Design the hub that joins a track sprocket to its drive shaft. Distances run outward from the hull's wall.

- Shaft: 30 mm from a shoulder at 79 to its end at 126, with an M10 thread in the end and an 8×7×40 parallel key centred at 102.
- End washer: 42 across, 7 thick, with a countersunk screw.
- Sprocket: 15 thick, mid-plane at 103, bore 60.3, six 8.5 holes on a 76 circle. Its screws go in from the hull's side.
- Bearing housing: ends at 76.
- The track's guide lugs sweep round the hub and leave a circle of 124 free.

Peak torque is 270 N·m, reversing, in mud and water. The sprocket wears and must be replaceable. Yearly need: 240.

The hub has to centre the sprocket, pass 270 N·m and let a worn sprocket come off. It is turned from C45, with a broached keyway, and painted.

A 60 mm boss centres the sprocket in its 60.3 bore. A 96 mm flange backs it from 110.5 outward, well inside the lugs' 124. Six M8 threads go through the flange's 16.5 mm, so M8×30 screws hold with 15 mm of thread.

The bore is 30.03 and runs from 79 to 127. That is 1 mm past the shaft's end, so the washer clamps the hub against the shoulder and not the shaft.

The key's force is 270 / 0.015 = 18 kN. Over 3 mm of height and 32 mm of straight flank that is 188 MPa, which C45 bears.

A rim round the outer face reaches 135, so washer and screw head lie inside it.

The model, in FreeCAD:

```python
"""Sprocket hub."""

import math
import FreeCAD as App
import Part
from FreeCAD import Vector

HULL_HALF = 235
TRACK_Y = 338
SPROCKET_T = 15
SPROCKET_PCD = 76
DOWN = Vector(0, 0, -1)


def polar(r, angle):
    return r * math.cos(math.radians(angle)), r * math.sin(math.radians(angle))


def circle_of(count, pcd, first=0):
    return [polar(pcd / 2, first + k * 360 / count) for k in range(count)]


def on(z, points):
    return [Vector(x, y, z) for x, y in points]


def outline(points):
    return Part.Face(Part.makePolygon(points + points[:1]))


def turn(*profile):
    """Revolves a closed profile of (diameter, z) about the z axis."""
    face = outline([Vector(d / 2, 0, z) for d, z in profile])
    return face.revolve(Vector(0, 0, 0), Vector(0, 0, 1), 360)


def block(x, y, z):
    return Part.makeBox(x[1] - x[0], y[1] - y[0], z[1] - z[0], Vector(x[0], y[0], z[0]))


def holes(points, d, depth):
    return [Part.makeCylinder(d / 2, depth, p, DOWN) for p in points]


SPROCKET_Z = TRACK_Y - HULL_HALF
HUB_START = SPROCKET_Z - 24
HUB_END = SPROCKET_Z + 24

face = SPROCKET_Z + SPROCKET_T / 2
part = turn((31, HUB_START), (58, HUB_START), (60, HUB_START + 1), (60, face), (96, face), (96, HUB_END + 7), (94, HUB_END + 8), (88, HUB_END + 8), (86, HUB_END), (30.03, HUB_END), (30.03, HUB_START + 0.5))
part = part.cut(block((0, 18.3), (-4, 4), (HUB_START, HUB_END)))
part = part.cut(holes(on(HUB_END, circle_of(6, SPROCKET_PCD, 30)), 8, HUB_END - face))

result = part.removeSplitter()
Part.show(result)
```
